- Rolls along a steel beam under assembly and presses it down with up to 40 kN.
- First pass: it runs on the upper edge of a web plate 6 to 32 mm thick, and must lead the edge to the middle. Second pass: it runs on a flat flange.
- Datum: wheel centre.
- It turns on two 30208 taper roller bearings (40 x 80 x 19.75 mm), with their outer faces 104 mm apart, on a fixed axle.
- Brackets stand 57 mm to each side. A plate lies 86 mm above the axle.
- Up to 6 m/min, with scale and fresh tacks nearby.
- Sixty a year.

Two kinds of contact share one tread. A groove in the middle takes the web, and a plain rim of 30 mm on each side bears on a flange.

The groove is 48 mm wide at the top. Steep flanks lead the edge into a 36 mm floor, wide enough for a 32 mm web. The floor falls 10 degrees toward the middle, so a web that sits off centre on it is pushed back with no more than 40 x tan 10° = 7 kN. A plain V with steep sides would load the bearings far more.

At 154 mm diameter the wheel clears the plate above by 9 mm; at 108 mm width it clears each bracket by 3 mm. Between the bearing seats the bore drops to 70 mm, which gives each outer ring a shoulder.

Plate edges would soon groove soft steel, so it is 42CrMo4, turned, hardened on the tread and ground in both seats.

The part in OpenSCAD (millimetres):

```openscad
// Press wheel. The groove takes a web's edge; the rims bear on an upper flange.
//
// The axle lies along z, and one side face on z = 0, so the wheel centre is at z = 54.

$fn = 192;

PRESS = 0.02;
TAPER_30208 = [40, 80, 19.75];
WHEEL_D = 154;
WHEEL_W = 108;
WHEEL_SEAT = 2;
WHEEL_GROOVE = [[48, 0], [36, 5], [2, 8]];  // widths and depths: steep flanks lead the web in, and a floor of 10 degrees presses it with little side load

edge = 1.5;
eps = 0.01;

seat = WHEEL_SEAT + TAPER_30208[2];
bore = TAPER_30208[1] - PRESS;
shoulder = TAPER_30208[1] - 10;

// Half the section of the turned piece from z = 0, with the outer corners chamfered.
module half_section() {
    r = WHEEL_D / 2;
    rb = bore / 2;
    rs = shoulder / 2;
    polygon([
        [rb + edge, 0],
        [r - edge, 0],
        [r, edge],
        [r, WHEEL_W - edge],
        [r - edge, WHEEL_W],
        [rb + edge, WHEEL_W],
        [rb, WHEEL_W - edge],
        [rb, WHEEL_W - seat],
        [rs + edge, WHEEL_W - seat],
        [rs, WHEEL_W - seat - edge],
        [rs, seat + edge],
        [rs + edge, seat],
        [rb, seat],
        [rb, edge]
    ]);
}

module wheel_groove() {
    mouth = WHEEL_GROOVE[0][0];
    last = len(WHEEL_GROOVE) - 1;
    polygon(concat(
        [[WHEEL_D / 2 + eps, (WHEEL_W - mouth) / 2]],
        [for (g = WHEEL_GROOVE) [WHEEL_D / 2 - g[1], (WHEEL_W - g[0]) / 2]],
        [for (i = [last:-1:0]) [WHEEL_D / 2 - WHEEL_GROOVE[i][1], (WHEEL_W + WHEEL_GROOVE[i][0]) / 2]],
        [[WHEEL_D / 2 + eps, (WHEEL_W + mouth) / 2]]
    ));
}

module wheel() {
    rotate_extrude()
        difference() {
            half_section();
            wheel_groove();
        }
}

wheel();
```
